Background: the middle reduction in a small robot's wheel drive passes motion from one acetal gear to another. Heights are measured along its pin from the motor's mounting face.

- Runs on a fixed 2 mm steel pin, between 5 mm bosses whose faces lie at 4.5 and 14.5 mm.
- Driven by a 12-tooth pinion: module 0.5, shift +0.4, 15.5 mm centres, from 8.5 to 14.1 mm.
- Drives a 46-tooth gear: module 0.6, shift −0.4, 17.4 mm centres, face from 5 to 10 mm. Above that face the driven gear has an 8.4 mm hub.
- Pressure angle 20°.
- Tooth load at the output 18 N at peak; speed about 350 rpm.
- Greased for life in a closed case.
- Two per robot, 100,000 a year.

The centre distances fix 50 teeth for the input and 12 for the output. Both neighbours are acetal, so this gear is moulded in nylon: unlike plastics wear less on each other.

The 12-tooth pinion is shifted out by 0.4, which avoids undercut. At the peak it sees 18 / (5 × 0.6 × 0.3) = 20 MPa, with a form factor of 0.3. The wheel is 25.6 mm over its tips and passes the neighbour's hub with 0.4 mm to spare. Its face is 3.5 mm, but both sides are cored to a 1.6 mm web, so it cools evenly and stays round.

The gear is 9.6 mm long between bosses 10 mm apart. Its bore has 0.15 mm of play on the pin at the wheel's end and widens by draft toward the other. The hub at the wheel's end is 9.4 mm wide, which leaves room for the gate outside the 5 mm boss, away from the running face and the teeth.

The model, in CadQuery:

```python
"""Second gear."""

import math
import cadquery as cq

THIN = 1.6  # wall of small mouldings
DRAFT = 0.7
PIN_D = 2  # steel pin that the gear runs on
GEAR_PLAY = 0.15
LEAD_IN = 0.3
LAND = 2.8


def tan(degrees):
    return math.tan(math.radians(degrees))


def polar(r, degrees):
    return r * math.cos(math.radians(degrees)), r * math.sin(math.radians(degrees))


PRESSURE_ANGLE, BACKLASH = 20, 0.08  # backlash in modules, on each gear
SHIFT = 0.4  # pinions are shifted out and their wheels in
FINE, COARSE = 0.5, 0.6  # modules
GEAR_HUB_D = 8.4
SECOND_TEETH = (50, 12)
GEARS_FROM, GEARS_TO = 4.7, 14.3


def disc(d, z0, z1):
    return cq.Workplane("XY", origin=(0, 0, z0)).circle(d / 2).extrude(z1 - z0)


def teeth(count, module, shift, z, addendum=1.0):
    """An involute gear's outline at height z, with a tooth on +x."""
    pitch = module * count / 2
    base = pitch * math.cos(math.radians(PRESSURE_ANGLE))
    root, tip = pitch + module * (shift - 1.25), pitch + module * (shift + addendum)
    middle = 0.6 * base + 0.4 * tip

    def involute(r):
        return math.sqrt((r / base) ** 2 - 1) - math.acos(base / r)

    def half(r):
        return math.degrees((math.pi / 2 + 2 * shift * tan(PRESSURE_ANGLE) - BACKLASH) / count + involute(pitch) - involute(r))

    outline = cq.Workplane("XY", origin=(0, 0, z))
    for k in range(count):
        a = 360 * k / count
        start = polar(root, a - half(base))
        outline = outline.lineTo(*start) if k else outline.moveTo(*start)
        outline = (
            outline.lineTo(*polar(base, a - half(base)))
            .threePointArc(polar(middle, a - half(middle)), polar(tip, a - half(tip)))
            .lineTo(*polar(tip, a + half(tip)))
            .threePointArc(polar(middle, a + half(middle)), polar(base, a + half(base)))
            .lineTo(*polar(root, a + half(base)))
        )
    return outline.close()


def gear_wheel(count, module, z0, z1, hub_d):
    """A moulded wheel, cored on both faces between hub and rim."""
    recess_d = module * (count - 2.5 - 2 * SHIFT) - 2.8
    depth = (z1 - z0 - THIN) / 2
    wheel = teeth(count, module, -SHIFT, z0).extrude(z1 - z0)
    for z in (z0, z1 - depth):
        recess = cq.Workplane("XY", origin=(0, 0, z)).circle(recess_d / 2).circle(hub_d / 2).extrude(depth)
        wheel = wheel.cut(recess)
    return wheel


SECOND_WHEEL = (10.5, 14)
counts = SECOND_TEETH
pinion_module = COARSE
wheel_span = SECOND_WHEEL
pinion_span = (GEARS_FROM + 0.2, SECOND_WHEEL[0])

hub = max(GEAR_HUB_D, pinion_module * (counts[1] + 3) + 0.4)
pinion = teeth(counts[1], pinion_module, SHIFT, pinion_span[0], 0.85).extrude(pinion_span[1] - pinion_span[0])

# The bore has a lead-in at the mouth and is drafted down to a straight land at its floor.
bore_r = (PIN_D + GEAR_PLAY) / 2
mouth_r = bore_r + (GEARS_TO - GEARS_FROM - LEAD_IN - LAND) * tan(DRAFT)
bore = (
    cq.Workplane("XZ")
    .polyline([
        (0, GEARS_FROM),
        (mouth_r + LEAD_IN, GEARS_FROM),
        (mouth_r, GEARS_FROM + LEAD_IN),
        (bore_r, GEARS_TO - LAND),
        (bore_r, GEARS_TO),
        (0, GEARS_TO),
    ])
    .close()
    .revolve(360, (0, 0, 0), (0, 1, 0))
)

result = (
    gear_wheel(counts[0], FINE, *wheel_span, hub)
    .union(pinion)
    .union(disc(4, GEARS_FROM, GEARS_TO))
    .union(disc(hub, wheel_span[1], GEARS_TO))
    .cut(bore)
)
```
